The body of a small flying toy car is split into an upper and a lower half, and at the tail the two form a round spigot, 16.4 mm across and 2.4 mm long, behind a shoulder; this piece closes the tail and holds the halves together against the 0.4 N with which two rotors lift the upper one. With the shoulder and the spigot's axis as datum, a 1.6 mm notch at the spigot's top can fix its angle, and the rear wing's cross bar lies 16.6 mm back, sending a tube of up to 4.75 mm through at 3.9 mm below the axis, whose screw holds the wing to the lower half, and a 1.4 mm peg at 5.3 mm above. Out to the pylons the bar fills the height from the tube to 1.5 mm above the axis. The wing's two pylons start right behind, 8.6 mm to each side and up to 15 mm above the axis; rotor rings swing past 15 mm from the axis, warm air must get out, and 200,000 a year are needed.

A closed ring holds two half spigots together without a screw of its own, so this is a cup in polypropylene, drawn along the car in a simple mould. Its bore is 16.6 mm, 0.1 mm clear all round, and a thicker collar of 19.8 mm surrounds the part that the lifting halves try to spread.

A 1.4 mm key enters the notch, so the cup can't turn and the wing stands level. The end wall sits where the cross bar lies, which traps the cup against the shoulder. It has a 4.9 mm hole for the tube and a 1.8 mm hole for the peg. On both sides of the middle the wall is cut away for the air, 51 mm² in all, but the cross bar covers these openings up to 1.5 mm above the axis, so the air leaves only through the upper 16 mm².

Two fins, 1.25 mm at their thickest, rise to 14.5 mm above the axis and lead into the pylons, so wing and tail read as one. They stay about 9 mm from the centre, well inside the swinging rings.

The part in FreeCAD (millimetres):

```python
"""Tail fairing. The spigot's axis runs along y at x = 0, z = 30; its shoulder lies at y = 6, and the car's rear is toward +y."""

import math
import FreeCAD as App
import Part
from FreeCAD import Vector

TILT_Z = 30
PP_WALL = 0.7
DRAFT = math.tan(math.radians(0.7))
TAIL_Y = 6
SPIGOT_R = 8.2
PYLON_X = 8.6
FAIRING_END, FAIRING_R, COLLAR_R, COLLAR_END = 22.6, (9, 8), 9.9, 8.6
TAIL_FIN = ((TAIL_Y + 0.3, 29.6), (TAIL_Y + 0.3, 36.5), (12.6, 36.7), (21.4, 44.5), (FAIRING_END, 44.5), (FAIRING_END, 29.9))
TAIL_SCREW_Z, TAIL_PEG_Z, TAIL_TUBE_D, TAIL_KEY_W = 26.1, 35.3, 4.6, 1.4

Y_DIR = Vector(0, 1, 0)


def polygon(points):
    """A closed wire through points in space."""
    return Part.makePolygon([Vector(*p) for p in [*points, points[0]]])


def prism_x(profile, x0, x1):
    return Part.Face(polygon([(x0, y, z) for y, z in profile])).extrude(Vector(x1 - x0, 0, 0))


def prism_z(profile, z0, z1):
    return Part.Face(polygon([(x, y, z0) for x, y in profile])).extrude(Vector(0, 0, z1 - z0))


def turned(profile):
    """A solid of revolution about the spigot's axis from (radius, y) points."""
    face = Part.Face(polygon([(r, y, TILT_Z) for r, y in profile]))
    return face.revolve(Vector(0, 0, TILT_Z), Y_DIR, 360)


def plate_along_y(outline, x, thick, parting):
    """A plate of this outline, thickest at y = parting, with draft toward both ends."""
    ys = [y for y, _ in outline]
    plan = [(x + side * (thick / 2 - abs(y - parting) * DRAFT), y)
            for side, run in ((1, (min(ys) - 1, parting, max(ys) + 1)), (-1, (max(ys) + 1, parting, min(ys) - 1))) for y in run]
    return prism_x(outline, x - 2, x + 2).common(prism_z(plan, -10, 70))


wall, (r0, r1), bore = PP_WALL, FAIRING_R, SPIGOT_R + 0.1
fairing = turned([(bore + 0.3, TAIL_Y), (COLLAR_R - 0.3, TAIL_Y), (COLLAR_R, TAIL_Y + 0.3),
                  (COLLAR_R - 0.1, COLLAR_END), (r0, COLLAR_END + 0.3), (r1, FAIRING_END - 0.6),
                  (r1 - 0.6, FAIRING_END), (0, FAIRING_END), (0, FAIRING_END - wall), (r1 - wall, FAIRING_END - wall),
                  (bore - 0.03, COLLAR_END + 0.3), (bore, TAIL_Y + 0.3)])
inside = turned([(0, TAIL_Y), (r0 - wall / 2, TAIL_Y), (r0 - wall / 2, COLLAR_END),
                 (r1 - wall / 2, FAIRING_END - wall / 2), (0, FAIRING_END - wall / 2)])
fin = plate_along_y(TAIL_FIN, PYLON_X - 0.2, 1.25, TAIL_Y).cut(inside)
fairing = fairing.fuse([fin, fin.mirror(Vector(0, 0, 0), Vector(1, 0, 0))]).removeSplitter()

# the key that enters the shell's notch, and holes for the wing's tube and peg
key = Part.makeLoft([polygon([(side * (TAIL_KEY_W / 2 + g), y, z) for side, z in ((-1, low), (1, low), (1, high), (-1, high))])
                     for y, g, low, high in ((TAIL_Y + 0.6, 0, TILT_Z + bore - 0.7, TILT_Z + bore + 0.3),
                                             (FAIRING_END - wall / 2, 0.2, TILT_Z + bore - 0.9, TILT_Z + r1 - wall / 2))],
                    True, True)
fairing = fairing.fuse(key).removeSplitter()
for z, d in ((TAIL_SCREW_Z, TAIL_TUBE_D + 0.3), (TAIL_PEG_Z, 1.8)):
    fairing = fairing.cut(Part.makeCylinder(d / 2, 2.5, Vector(0, FAIRING_END - 1.5, z), Y_DIR))

# air outlets
depth, bar = wall + 0.1, TAIL_TUBE_D + 2.2
outlets = Part.makeCylinder(r1 - 1.4, depth, Vector(0, FAIRING_END - depth, TILT_Z), Y_DIR)
outlets = outlets.cut(Part.makeBox(bar, depth, 2 * r1, Vector(-bar / 2, FAIRING_END - depth, TILT_Z - r1)))
fairing = fairing.cut(outlets)

result = fairing.removeSplitter()
Part.show(result)
```
